This nest places an SBS microplate, 127.76 x 85.48 mm with a 2.4 mm flange, on a turning carrier that overhangs its bearings and later holds the plate upside down. From the middle of the plate's rear edge, on the carrier's top, the carrier is 152 mm wide and reaches 99 mm forward, with M3 threads 56 mm to each side at 92.5 mm forward and 70.5 mm to each side at 30 mm forward; a jaw 60 mm wide comes from behind and presses the plate forward with 11 N, and the nest itself must stay under 16 mm high. Plates are lowered in by hand or robot and must lie within 0.2 mm lengthwise at 15 to 30 °C; 200 nests are needed a year.

The nest rides on an overhang, so it should be light. Acetal has half the density of aluminium, mills cleanly and doesn't scratch plates.

The frame is 152 x 109 mm and 8 mm high. The plate rests on ledges at 4 mm, and the walls rise 4 mm beside its flange, with a 1 mm chamfer to lead it in. Only the wall ends near the corners place it lengthwise, at 128.1 mm; between them the walls step back to 128.4 mm. Loose in the middle, a plate would have 0.17 mm on each side. At 15 °C the acetal shrinks by about 0.07 mm, and the plate still fits; at 30 °C it grows by about 0.14 mm and the plate by about 0.09 mm, which keeps the play just under 0.2 mm a side for a plate of nominal length.

SBS plates may be 0.25 mm longer or shorter at their corners, though. The longest, 128.01 mm, still goes in, but the shortest, 127.51 mm, would have 0.30 mm a side and 0.32 mm at 30 °C, and miss the 0.2 mm by 0.12 mm. So a leaf spring in the right wall lays the plate against the left wall ends before the jaw shuts, and the pocket sits 0.17 mm to the right, which brings a nominal plate to the middle. The plate's middle then strays by 0.125 mm for its length and 0.025 mm for warmth, 0.15 mm at most.

The leaf is milled from the wall itself, 1.5 mm thick and 30 mm long up to its nose, and stands 0.5 mm clear of the carrier. The nose reaches 1.3 mm into the pocket. It meets the plate midway between the corners, where SBS plates may be 0.5 mm longer or shorter. The shortest plate bends it back by 0.48 mm and the longest by 1.48 mm, which at 0.66 N/mm gives 0.32 to 0.98 N. A plate of 100 g drags on the ledges with 0.29 N at most, so even the shortest just slides over. The leaf's root strains by 0.4%, from which acetal springs back. The price is that a plate doesn't drop in by its own weight: the hand or robot must press it past the nose's slope and down onto the ledges, with up to 1.8 N.

Across, the pocket is 86.2 mm wide and the jaw takes up the play against the front wall. A gap of 64 mm in the rear wall lets the jaw through. Round reliefs of 6.5 mm clear the plate's corners, because a cutter can't leave them sharp. The middle is open, and a small dimple marks well A1.

The model, in FreeCAD, with the leaf unbent:

```python
"""Gripper nest."""

import FreeCAD as App
import Part
from FreeCAD import Vector

CLEAR = {3: 3.4, 4: 4.5, 5: 5.5, 8: 9}


def pm(half, middle=0):
    return middle - half, middle + half


def grid(us, vs):
    return [(u, v) for u in us for v in vs]


NEST_L, NEST_W, NEST_Y, NEST_FLOOR, NEST_H, LEAD_IN = 128.4, 86.2, -42.4, 4, 8, 1  # SBS nest
CORNERS_L = 128.1  # SBS nest at its corner posts, which place the plate lengthwise
NEST_X = 0.17  # a nominal plate against the left wall ends then lies in the middle
JAW_W = 60
CARRIER_HALF = 76
CARRIER_FRONT = -99
NEST_SCREWS = [*grid(pm(56), [-92.5]), *grid(pm(70.5), [-30])]
LEAF_X, LEAF_Y, LEAF_GAP, LEAF_FOOT = (65.5, 67), (-70, -36), 2.2, 0.5  # rooted at its front end
NOSE_X, NOSE_W = 62.9, 4  # unbent; plates push it back to between 63.4 and 64.4


def box(xs, ys, zs):
    size = [b - a for a, b in (xs, ys, zs)]
    return Part.makeBox(*size, Vector(xs[0], ys[0], zs[0]))


def slab(z, xs, ys, r, thick):
    block = box(xs, ys, (z, z + thick))
    uprights = [e for e in block.Edges if e.BoundBox.ZLength > thick / 2]
    return block.makeFillet(r, uprights)


def pegs(spots, z, d, long):
    return [Part.makeCylinder(d / 2, long, Vector(x, y, z)) for x, y in spots]


def nest_pocket(plate):
    """SBS nest: ledges, walls with a lead-in, relieved corners, a gap for the jaw and a dimple at A1."""
    walls = pm(CORNERS_L / 2, NEST_X), pm(NEST_W / 2, NEST_Y)
    plate = plate.cut(box(*walls, (NEST_FLOOR, NEST_H)))
    rim = [
        e for e in plate.Edges
        if e.CenterOfMass.z > NEST_H - 0.01
        and abs(e.CenterOfMass.x - NEST_X) < CORNERS_L / 2 + 0.01
        and abs(e.CenterOfMass.y - NEST_Y) < NEST_W / 2 + 0.01
    ]
    plate = plate.makeChamfer(LEAD_IN, rim)
    return plate.cut([
        slab(NEST_FLOOR, pm(NEST_L / 2, NEST_X), pm(32, NEST_Y), 2.5, NEST_H),
        *pegs(grid(*walls), NEST_FLOOR, 6.5, NEST_H),
        slab(0, pm(61.5), pm(40.5, NEST_Y), 6, NEST_H),
        box(pm(JAW_W / 2 + 2), pm(20), (0, NEST_H)),
        *pegs([(-69, -9)], NEST_H - 1, 2.5, 2),
    ])


def leaf_spring(plate):
    """A leaf milled free in the right wall; its sloped nose lays the plate against the left wall ends."""
    far_x, far_y = LEAF_X[1] + LEAF_GAP, LEAF_Y[1] + LEAF_GAP
    room = box((60, far_x), (LEAF_Y[0], far_y), (-1, NEST_H + 1))
    room = room.cut(box(LEAF_X, (LEAF_Y[0] - 1, LEAF_Y[1]), (-2, NEST_H + 2)))
    corners = [
        e for e in room.Edges
        if e.BoundBox.ZLength > NEST_H and abs(e.CenterOfMass.y - LEAF_Y[1]) > 0.1
    ]
    plate = plate.cut(room.makeFillet(1, corners))  # a 2 mm cutter's corners
    nose = box((NOSE_X, LEAF_X[1]), (LEAF_Y[1] - NOSE_W, LEAF_Y[1]), (0, NEST_H))
    slope = [e for e in nose.Edges if e.CenterOfMass.x < NOSE_X + 0.01 and e.CenterOfMass.z > NEST_H - 0.01]
    plate = plate.fuse(nose.makeChamfer(LEAF_X[0] - NOSE_X, slope))
    # keeps the leaf off the carrier
    return plate.cut(slab(-1, (60, far_x + 1), (LEAF_Y[0] - 1, far_y + 1), 2, 1 + LEAF_FOOT))


def make_gripper_nest():
    plate = slab(0, pm(CARRIER_HALF), (CARRIER_FRONT, 10), 6, NEST_H)
    plate = nest_pocket(plate)
    plate = leaf_spring(plate)
    plate = plate.cut(pegs(NEST_SCREWS, -1, CLEAR[3], NEST_H + 2))
    return plate.removeSplitter()


result = make_gripper_nest()
Part.show(result)
```
